On a die bonder's pick arm, the end that carries the suction collet must give up and down by 1 mm each way without tilting, and two of these parts, one on the upper and one on the lower face, join it to the arm. With x = 0 at the arm's end, the sprung end begins at x = 28; both are 20 mm wide, and each clamps 8 mm of the part with two M3 screws, 4 mm from its edge and at y = ±6. The pair should press a chip with about 2 N at 1 mm, one of the two carries a strain gauge of 7 x 2.4 mm that reads this force, and two touches per chip at 120 chips an hour make about a million strokes in 4000 hours a year. Needed: 24 a year, for cleanroom use.

A flat strip clamped at both ends bends in an S, and two of them in parallel keep the collet upright with no friction or play.

I use hardened beryllium copper strip, 0.3 mm thick. A window of 28 x 14 mm leaves two webs, each 3 mm wide. Together they give 12 x 130 000 x 0.0135 / 28³ = 0.96 N/mm per leaf, so the pair presses with 1.9 N at 1 mm. Without the window the full 20 mm width would press with 6.4 N.

At 1 mm the stress at the clamps is 3 x 130 000 x 0.3 / 28² = 150 MPa. This strip endures roughly 250 MPa in long bending, which suits a million strokes a year.

The webs sit at the outer edges, where they resist twisting best, and 3 mm is just wide enough for the gauge. The leaf is photo-etched to 44 x 20 mm with 3.4 mm screw holes and needs no forming. Laser cutting would give off toxic beryllium fume and leave a heat-damaged edge on the webs, where fatigue cracks start.

The model, in OpenSCAD:

```openscad
// Pick leaf. Here x = 0 is the axis on which the arm swings: the arm ends at
// x = -124, and the sprung end begins at x = -152.

$fn = 96;

eps = 0.01;

clear_3 = 3.4;  // clearance hole for an M3 screw

leaf_x = [-152, -124];
leaf_w = 20;
leaf_t = 0.3;
leaf_web = 3;  // both leaves give 1.9 N/mm
leaf_bar = 8;
leaf_screw_y = [-6, 6];
leaf_screw_x = [leaf_x[0] - leaf_bar / 2, leaf_x[1] + leaf_bar / 2];
window_r = 1;

// Rectangle over the span x, centred on y, with corners of radius r.
module pad(x, y, r = 0) {
    translate([x[0] + r, -y / 2 + r])
        offset(r = r)
            square([x[1] - x[0] - 2 * r, y - 2 * r]);
}

// Clearance holes for the screws.
module screw_holes(d) {
    for (x = leaf_screw_x, y = leaf_screw_y)
        translate([x, y])
            circle(d = d);
}

linear_extrude(leaf_t)
    difference() {
        pad([leaf_x[0] - leaf_bar, leaf_x[1] + leaf_bar], leaf_w);
        pad(leaf_x, leaf_w - 2 * leaf_web, window_r);
        screw_holes(clear_3);
    }
```
